The hardest-worked pinion in a small servo drives the output gear with about 110 N at the teeth in a stall. It runs greased at 260 rpm on a fixed post of 1 mm. Heights are measured from the pedestal under it; the cover's face lies at 2.65 mm.

The output gear has 22 teeth, module 0.3, shift −0.25, pressure angle 25 degrees. It is 4.65 mm away, lies between −0.2 and 1.2 mm, and must turn 2.44 times slower. A bronze wheel, 1.15 mm thick with its underside at 1.35 mm, brings in 0.16 N m. Its hole has nine tight tooth seats for module 0.3, reaching 3.13 mm across. The shop can hob module 0.3. The yearly need is 10,000 pieces.

At 110 N on 1.2 mm of shared face, only a hardened tooth will do, so the pinion is 16MnCr5. The blank is turned and reamed, and the nine teeth are hobbed on the bore so that they run true to it. Case-hardening and grinding follow.

A profile shift of +0.25 thickens the tooth roots and matches the output gear's −0.25 on the given centres. Between root and bore 0.54 mm of metal remains.

The pinion is 2.55 mm long and has 0.1 mm of end play between pedestal and cover. Its upper 1.2 mm is ground to 3.15 mm, teeth and all, and pressed into the wheel's seats. The full teeth below stop the wheel at its height of 1.35 mm. The bore is 1.01 mm, a close running fit that keeps free play small.

CAD program (FreeCAD, mm):

```python
"""Fourth pinion, drawn upside down: z = 0 is its upper, ground end, and z = 2.55 rests on the pedestal."""

import math

import FreeCAD as App
import Part
from FreeCAD import Vector

PRESSURE_ANGLE = 25  # gives the 9-tooth pinions thick roots without undercut
FOURTH_PINION = (0.3, 9, 0.25, 3.45, 0.01)  # module, count, shift, tip, thinning
LEAD_IN = 0.1
GEAR_BORE = 1.01  # reamed, and runs greased on its post
FOURTH_STUB = (3.15, 1.2)  # d, length
FOURTH_PINION_L = 2.55


def polar(radius, angle):
    return Vector(radius * math.cos(angle), radius * math.sin(angle), 0)


def toothed(module, count, shift, tip, thinning):
    """The outline of involute teeth with round roots, one tooth on +x."""
    pressure, pitch_r, step = math.radians(PRESSURE_ANGLE), module * count / 2, 2 * math.pi / count
    base_r, root_r, tip_r = pitch_r * math.cos(pressure), pitch_r - module * (1.25 - shift), tip / 2
    thickness = module * (math.pi / 2 + 2 * shift * math.tan(pressure)) - thinning

    def half_angle(radius):
        roll = math.acos(min(base_r / radius, 1))
        return thickness / (2 * pitch_r) + math.tan(pressure) - pressure - math.tan(roll) + roll

    round_from = root_r * (1 + step / 2 - half_angle(root_r))
    foot_r = max(base_r, round_from)
    flank = [(r, half_angle(r)) for r in (foot_r, (foot_r + tip_r) / 2, tip_r)]
    foot, land = flank[0][1], flank[2][1]
    edges = []
    for middle in (k * step for k in range(count)):
        for side in (-1, 1):
            edges.append(Part.Arc(*(polar(r, middle + side * a) for r, a in flank)).toShape())
            if round_from < foot_r:
                edges.append(Part.LineSegment(polar(round_from, middle + side * foot), polar(foot_r, middle + side * foot)).toShape())
        edges.append(Part.Arc(*(polar(tip_r, middle + a) for a in (-land, 0, land))).toShape())
        edges.append(Part.Arc(polar(round_from, middle + foot), polar(root_r, middle + step / 2), polar(round_from, middle + step - foot)).toShape())
    return Part.Face(Part.Wire(Part.sortEdges(edges)[0]))


module, count, shift, tip, thinning = FOURTH_PINION
length = FOURTH_PINION_L
stub_d, stub_length = FOURTH_STUB
bore = GEAR_BORE

stub_r = stub_d / 2
gear = toothed(module, count, shift, tip, thinning).extrude(Vector(0, 0, length))
profile = Part.makePolygon([
    Vector(stub_r - LEAD_IN, 0, 0),
    Vector(tip, 0, 0),
    Vector(tip, 0, stub_length),
    Vector(stub_r, 0, stub_length),
    Vector(stub_r, 0, LEAD_IN),
    Vector(stub_r - LEAD_IN, 0, 0),
])
gear = gear.cut(Part.Face(profile).revolve(Vector(0, 0, 0), Vector(0, 0, 1), 360))
gear = gear.cut(Part.makeCylinder(bore / 2, length))

result = gear.removeSplitter()
Part.show(result)
```
